This block holds one folding arm of a six-rotor drone. Datum: centre of the face where the arm meets it; x outward along the arm, y left, z up.

- Plates clamp it at z = -18 (M4 at x = -51 and -40, y = ±13.4) and z = 18.5 (M4 at x = -51 and -41, y = ±5).
- An upright M3 cover screw enters the top at x = -26, its head leaning 8° outward, since the arm rises by so much.
- Below, a slot in the plates is 18.1 mm wide from x = -15 to -35.5, then 13.5 mm to -57. In the aluminium plate a 3.5 mm slit runs on to x = -83, so that its two sides give with the block.
- The arm's tongue, 17.6 mm over its friction washers, reaches x = -40. It folds down 90° about x = -28, z = -13, and must stop there; its flat belly lies 6.5 mm under the pin, but only 3.5 mm from x = -31 inward, so that the tail swings no further than x = -40.5.
- Pin: 5 x 37 mm shoulder, M4 end, head at -y on 6.6 mm of springs, 2.5 kN.
- An M36 x 2 union nut locks the arm against the 53 N m with which 118 N of thrust, 452 mm out, bends it upward.
- Three leads pass along the axis within 12.5 mm.
- 3,600 a year.

Foot, crown and lead passage run the whole length, so I extrude them as one hollow 6061-T6 section, 37 mm wide with a 25 mm bore. The features at the arm's end and the screw holes are then machined.

The first 19 mm are turned to 36 mm for the thread. The tongue's slot is milled to 17.7 mm, 0.1 mm over the washers, with a lead-in at its mouth. The springs must close that play, so a 1.2 mm slit splits the underside and lets the two cheeks move. The foot's four screws are tightened only after the pin, so that the cheeks close freely.

A keel 13 mm wide runs under the foot, inside the plates' slot. The milling removes it as far as x = -34.5, exactly where the folded tongue's belly arrives, so its end is the stop.

The pin enters from -y. Its hole is reamed 31 mm deep, while the shoulder reaches 37 - 6.6 = 30.4 mm. The remaining 0.6 mm lets the screw take up wear before it bottoms. Anodising protects the block.

The part in CadQuery (millimetres):

```python
"""Hinge block mirrored."""

import math
import cadquery as cq

DIHEDRAL = 8
PITCH = {3: 0.5, 4: 0.7}
CANOPY_SCREW_R = 130
JOINT_U = 160
PIN_X = -28
PIN_Z = -13
PIN_D = 5
PIN_SEAT = 31  # reamed so deep; the shoulder stays clear of the end, so that the screw sets the friction
FRICTION_T = 0.8
BLOCK_X0, BLOCK_X1, BLOCK_W, BLOCK_FOOT, BLOCK_CROWN, BLOCK_BORE = -56, -19, 37, 18, 18, 25
BORE_FLOOR, SLOT_PLAY, SLOT_LEAD, SLOT_END, SLOT_LOW, SLOT_R = -6.5, 0.1, 0.5, -41, -22, 8  # the milled slot for the tongue
KEEL_W = 13
KEEL_Z = -26.5
KEEL_SLIT = 1.2
BLOCK_SCREWS, BLOCK_TAP = [(x, y) for x in (-51, -40) for y in (-13.4, 13.4)], 8.2
CROWN_SCREWS, CROWN_TAP = [(x, y) for x in (-51, -41) for y in (-5, 5)], 9.5
LOCK_D = 36
LOCK_LEAD = 1.3
TONGUE_W = 16
BELLY_Z = -19.5


def cos(degrees):
    return math.cos(math.radians(degrees))


def sin(degrees):
    return math.sin(math.radians(degrees))


BLOCK_TOP = BLOCK_W / 2
SLOT_W = TONGUE_W + 2 * FRICTION_T + SLOT_PLAY
KEEL_END = PIN_X + BELLY_Z - PIN_Z  # where the folded tongue's belly lies


def turned(profile):
    """A body of revolution from (radius, place along the axis)."""
    return cq.Workplane("XZ").polyline(profile).close().revolve(360, (0, 0, 0), (0, 1, 0))


def tapped(d, depth):
    """A blind thread that runs down from the origin, with the tap drill's hole under it."""
    core, under = (d - PITCH[d]) / 2, depth + 3 * PITCH[d]
    return turned([(0, 1), (d / 2, 1), (d / 2, -depth), (core, -depth), (core, -under), (0, -under - 0.6 * core)])


def block_body():
    """The extruded section, in y and z."""
    r, bore_r = BLOCK_W / 2, BLOCK_BORE / 2
    crown, keel = BLOCK_CROWN / 2, KEEL_W / 2
    shoulder = math.sqrt(r**2 - crown**2)
    floor = math.sqrt(bore_r**2 - BORE_FLOOR**2)
    return (
        cq.Workplane("YZ")
        .moveTo(-crown, BLOCK_TOP)
        .lineTo(crown, BLOCK_TOP)
        .lineTo(crown, shoulder)
        .threePointArc((r * cos(30), r * sin(30)), (r, 0))
        .lineTo(r, -BLOCK_FOOT)
        .lineTo(keel, -BLOCK_FOOT)
        .lineTo(keel, KEEL_Z)
        .lineTo(-keel, KEEL_Z)
        .lineTo(-keel, -BLOCK_FOOT)
        .lineTo(-r, -BLOCK_FOOT)
        .lineTo(-r, 0)
        .threePointArc((-r * cos(30), r * sin(30)), (-crown, shoulder))
        .close()
        .moveTo(-floor, BORE_FLOOR)
        .lineTo(floor, BORE_FLOOR)
        .threePointArc((0, bore_r), (-floor, BORE_FLOOR))
        .close()
        .extrude(BLOCK_X0)
    )


def tongue_slot():
    """Milled from the joint's face: right through as far as the keel's end, then a pocket for the tongue's tail."""
    half = SLOT_W / 2
    through = (
        cq.Workplane("XY")
        .polyline([(KEEL_END, -half), (-SLOT_LEAD, -half), (0, -half - SLOT_LEAD), (0, half + SLOT_LEAD), (-SLOT_LEAD, half), (KEEL_END, half)])
        .close()
        .extrude(KEEL_Z)
    )
    pocket = (
        cq.Workplane("XY")
        .box(KEEL_END - SLOT_END, SLOT_W, SLOT_R - SLOT_LOW, centered=(False, True, False))
        .edges("|X")
        .fillet(SLOT_R)
        .translate((SLOT_END, 0, SLOT_LOW))
    )
    return through.union(pocket)


def pin_hole():
    """The pin's stepped hole, which enters from -y."""
    r = PIN_D / 2
    return (
        turned([(0, 0), (r + 0.3, 0), (r, -0.3), (r, -PIN_SEAT), (r - 0.1, -PIN_SEAT), (r - 0.1, -PIN_SEAT - 0.6), (2, -PIN_SEAT - 0.85), (2, -BLOCK_W), (0, -BLOCK_W)])
        .rotate((0, 0, 0), (1, 0, 0), 90)
        .translate((PIN_X, -BLOCK_W / 2, PIN_Z))
    )


STUB_PROFILE = [(0, LOCK_D / 2 - LOCK_LEAD), (-LOCK_LEAD, LOCK_D / 2), (BLOCK_X1, LOCK_D / 2)]
CANOPY_TAP = ((CANOPY_SCREW_R + BLOCK_TOP * sin(DIHEDRAL)) / cos(DIHEDRAL) - JOINT_U, 0, BLOCK_TOP)


def make_hinge_block():
    around_stub = (
        cq.Workplane("XY")
        .polyline([*STUB_PROFILE, (BLOCK_X1, 40), (0, 40)])
        .close()
        .revolve(360, (0, 0, 0), (1, 0, 0))
    )
    slit = cq.Workplane("XY").box(-BLOCK_X0, KEEL_SLIT, -KEEL_Z, centered=(False, True, False)).translate((BLOCK_X0, 0, KEEL_Z))
    block = block_body().cut(around_stub).cut(tongue_slot()).cut(slit).cut(pin_hole())

    block_hole = tapped(4, BLOCK_TAP).rotate((0, 0, 0), (1, 0, 0), 180)
    for x, y in BLOCK_SCREWS:
        block = block.cut(block_hole.translate((x, y, -BLOCK_FOOT)))

    block = (
        block.copyWorkplane(cq.Workplane("XY", origin=(0, 0, BLOCK_TOP)))
        .pushPoints(CROWN_SCREWS)
        .hole(4, CROWN_TAP)
    )

    canopy_hole = (
        cq.Workplane("XY", origin=(0, 0, 1))
        .circle(3 / 2)
        .extrude(-(8 + 1))
        .rotate((0, 0, 0), (0, 1, 0), DIHEDRAL)
        .translate(CANOPY_TAP)
    )
    return block.cut(canopy_hole)


result = make_hinge_block()
```
